The cap holds a drone's propulsion unit on a carbon arm, 30 mm outside with a 1 mm wall. It closes over a fixed saddle of the same bore, whose upper faces lie in the plane of the tube's axis. Measured along the arm from the rotor's axis, the pod's shell ends at 60.8 mm and the saddle at 95 mm. Four M3 screws go into the saddle at 73 and 86 mm, 19 mm to each side of the tube's axis, tightened to 0.3 N m. The joint must resist 7 N m of roll without scoring or drilling the tube, outdoors. The maker needs 1,200 a year.

Roll is held by friction alone. Each screw pulls about 500 N at 0.3 N m, so four give 2,000 N, and with a friction of 0.15 on both halves they hold 0.15 × 2 × 2,000 × 0.015 = 9 N m.

That only works if the whole pull lands on the tube. The cap therefore starts 0.8 mm above the saddle's faces and 0.8 mm beyond the pod's shell, and touches neither. It is 33.4 mm long and bears on 32.4 mm between the chamfers at its ends, so the pressure on the carbon is about 2,000/(30 × 32.4) = 2 MPa.

I mill it from 6061 and anodise it. The shell is 1.5 mm thick, with lugs 6.6 mm wide and 5.2 mm deep under the screw heads. Fillets of 2.5 mm on the lugs' flanks widen their roots, where the bending is highest. The corner on top of each root is sharp, but 500 N at a lever of 3.6 mm on a section of 6.6 × 5.2 mm gives only 61 MPa there, and 6061-T6 yields at 240 MPa. The bore's long edges and both its ends are broken so that they don't cut into the fibres. The inner end has a 0.5 mm chamfer like the outer one's, because it also presses on the tube and would score it if it were left sharp.

The part in CadQuery (millimetres):

```python
"""Clamp cap.

x runs along the arm from the rotor's axis, and z points from the saddle to the cap, with the tube's axis at z = 12.5.
The pod has an upper and a lower shell, and the saddle is part of the lower one.
"""

import math
import cadquery as cq

SPLIT = 12.5  # the shells meet in the plane of the arm's axis
SLEEVE_R, MOUTH = 16.5, 95
CORNER = 2.5  # fillets between the lugs and the sleeve
BULKHEAD = 55.5
BULKHEAD_T = 3
SOCKET_END = BULKHEAD + BULKHEAD_T
LEAD_IN = 0.3
TUBE_D = 30
ROOT_R = 2.3
TUBE_END = SOCKET_END + ROOT_R
LUG_X, LUG_Y, LUG_W = (73, 86), 19, 6.6
LUG_HIGH, LUG_HOLE_D = 18.5, 3.2  # M3 below, clear above
CLAMP_GAP = 0.8
CAP_X = TUBE_END + CLAMP_GAP  # the cap begins here and touches neither shell, so that all of the screws' pull reaches the tube
CAP_Z = SPLIT + CLAMP_GAP
MOUTH_CHAMFER = 0.5
LUGS = [(x, side * LUG_Y) for x in LUG_X for side in (1, -1)]


def lug_roots(x):
    """The fillets between a pair of lugs and the sleeve."""
    reach = LUG_W / 2 + CORNER
    top = SLEEVE_R + CORNER
    mid = CORNER * math.sqrt(0.5)
    ring = (
        cq.Workplane("XZ", origin=(0, 0, SPLIT))
        .moveTo(x - reach, SLEEVE_R - 1)
        .lineTo(x - reach, SLEEVE_R)
        .threePointArc((x - reach + mid, top - mid), (x - LUG_W / 2, top))
        .lineTo(x + LUG_W / 2, top)
        .threePointArc((x + reach - mid, top - mid), (x + reach, SLEEVE_R))
        .lineTo(x + reach, SLEEVE_R - 1)
        .close()
        .revolve(360, (0, 0), (1, 0))
    )
    band = cq.Workplane("XY", origin=(x, 0, CAP_Z)).box(
        4 * reach, 4 * LUG_Y, LUG_HIGH - CAP_Z, centered=(True, True, False)
    )
    return ring.intersect(band)


# The sleeve's outside above the gap
half = math.sqrt(SLEEVE_R**2 - CLAMP_GAP**2)
cap = (
    cq.Workplane("YZ", origin=(CAP_X, 0, SPLIT))
    .moveTo(-half, CLAMP_GAP)
    .threePointArc((0, SLEEVE_R), (half, CLAMP_GAP))
    .close()
    .extrude(MOUTH - CAP_X)
)

for x in LUG_X:
    lugs = (
        cq.Workplane("XY", origin=(x, 0, CAP_Z))
        .slot2D(2 * LUG_Y + LUG_W, LUG_W, 90)
        .extrude(LUG_HIGH - CAP_Z)
    )
    cap = cap.union(lugs).union(lug_roots(x))

# A 45 degree cone breaks the bore's inner end like its outer one, since both press on the carbon
r = TUBE_D / 2
wide = r + 2 * MOUTH_CHAMFER
bore = (
    cq.Workplane("XZ", origin=(0, 0, SPLIT))
    .polyline([
        (CAP_X - MOUTH_CHAMFER, 0),
        (CAP_X - MOUTH_CHAMFER, wide),
        (CAP_X + MOUTH_CHAMFER, r),
        (MOUTH - MOUTH_CHAMFER, r),
        (MOUTH + MOUTH_CHAMFER, wide),
        (MOUTH + MOUTH_CHAMFER, 0),
    ])
    .close()
    .revolve(360, (0, 0), (1, 0))
)

# The socket's edges are broken where it meets the lower face, so that they don't score the carbon
lead_in = (
    cq.Workplane("YZ", origin=(SOCKET_END, 0, CAP_Z))
    .polyline([
        (-r - LEAD_IN, 0),
        (r + LEAD_IN, 0),
        (r - LEAD_IN, 2 * LEAD_IN),
        (-r + LEAD_IN, 2 * LEAD_IN),
    ])
    .close()
    .extrude(MOUTH)
)

holes = cq.Workplane("XY").pushPoints(LUGS).circle(LUG_HOLE_D / 2).extrude(LUG_HIGH)

result = cap.cut(bore).cut(lead_in).cut(holes)
```
